Under a racing quadcopter hangs its battery, a soft pack that a screw head could puncture. This part lies between the two. Origin: the pack's middle, on the frame's underside; y aft.

- Pack: 34 mm wide, 76 long, 166 g, changed after each flight. A 16 x 1 mm strap goes round pack and guard at the middle, and must be renewable from outside.
- A 2 mm rubber pad will be stuck to the guard's lower face.
- Four M3 screws pass up through the guard into the craft at (±15.25, ±15.25). Heads: 6.9 mm across, 1.65 high.
- Two more heads, 5.7 mm across and 1.65 high, stand out of the frame at (±6.5, -29.7).
- Air slots across the frame open at y = -22.5, 23.5 and 29.5 and must stay clear.
- A cable tie, 2.5 mm wide, crosses under the frame at y = -20.8 and stands 1 mm out of it.
- The craft lands on its pack.
- 300 a year; no moulds.

No screw head may reach the pack, so the thickness comes from the heads. They are 1.65 mm high and sit in counterbores 1.8 mm deep. In 4 mm sheet that leaves 2.2 mm under each. ABS is stiff enough to spread a landing, takes the pad's adhesive and can be routed, here from both faces.

The upper face has three straight grooves, 1.6 mm deep and open at both sides. The middle one is 18 mm wide for the 16 mm strap, which can be pulled through without unscrewing anything. The outer two run from 19.5 to 32 mm ahead of and behind the middle, under the air slots. The front one also takes the cable tie, with 0.6 mm to spare in depth but only 0.05 mm at the tie's rear edge, so the tie is pushed forward in its holes as the guard goes on. Solid lands remain between them, where the screws clamp.

The guard measures 40 x 70 mm but is waisted to 34 mm at the strap, so that the strap lies straight down the pack's sides. Two 6.5 mm holes clear the other heads.

The model, in CadQuery:

```python
"""Battery guard. z = 0 is its lower face, toward the pack; the frame's underside lies at z = 4."""

import cadquery as cq

CUTTER_R = 1.6  # least inside corner
M3_CLEAR = 3.4
BRACKET_SCREWS = [(6.5, -28.2), (-6.5, -28.2)]
STACK_Y, STACK_PITCH = 1.5, 30.5  # the standard M3 square
BATTERY = (34, 76, 31)
BATTERY_GUARD, GUARD_R = (40, 70, 4), 3  # screwed under the frame, it carries the pad and the strap
GUARD_GROOVE, GUARD_STRAP_WAY, GUARD_AIR_WAY = 1.6, 18, (19.5, 32)  # depth; width for the strap; from and to, ahead and behind
STACK_HEAD_ROOM = 7.2
STACK_HEAD_SUNK = 1.8
BRACKET_HEAD_ROOM = 6.5


def bracket_heads():
    """The two heads that stand out of the frame, from the middle of the pack; BRACKET_SCREWS counts from the craft's middle, STACK_Y further ahead."""
    return [(x, y - STACK_Y) for x, y in BRACKET_SCREWS]


def guard_blank():
    """Waisted to the pack's width where the strap goes round."""
    x, waist, way = BATTERY_GUARD[0] / 2, BATTERY[0] / 2, GUARD_STRAP_WAY / 2 + CUTTER_R
    return (
        cq.Workplane("XY")
        .rect(BATTERY_GUARD[0], BATTERY_GUARD[1])
        .extrude(BATTERY_GUARD[2])
        .copyWorkplane(cq.Workplane("XY"))
        .pushPoints([(-x, 0), (x, 0)])
        .rect(2 * (x - waist), 2 * way)
        .cutBlind(BATTERY_GUARD[2])
        .edges("|Z")
        .filter(lambda e: abs(e.Center().x) < waist + 0.5)
        .fillet(CUTTER_R)
        .edges("|Z")
        .filter(lambda e: abs(e.Center().x) > x - 0.5 and abs(e.Center().y) < way + 0.5)
        .fillet(1)
        .edges("|Z and (<Y or >Y)")
        .fillet(GUARD_R)
    )


high = BATTERY_GUARD[2]
near, far = GUARD_AIR_WAY
top = cq.Workplane("XY", origin=(0, 0, high))

guard = (
    guard_blank()
    # stack screws, their heads sunk in the lower face
    .faces("<Z")
    .workplane(origin=(0, 0, 0))
    .rarray(STACK_PITCH, STACK_PITCH, 2, 2)
    .cboreHole(M3_CLEAR, STACK_HEAD_ROOM, STACK_HEAD_SUNK)
    # grooves straight from side to side: one for the strap, and one ahead and one behind, under the air slots
    .copyWorkplane(top)
    .rect(BATTERY_GUARD[0] + 8, GUARD_STRAP_WAY)
    .cutBlind(-GUARD_GROOVE)
    .copyWorkplane(top)
    .pushPoints([(0, -(near + far) / 2), (0, (near + far) / 2)])
    .rect(BATTERY_GUARD[0] + 8, far - near)
    .cutBlind(-GUARD_GROOVE)
    # room for the bracket's screw heads
    .copyWorkplane(top)
    .pushPoints(bracket_heads())
    .hole(BRACKET_HEAD_ROOM)
)

result = guard
```
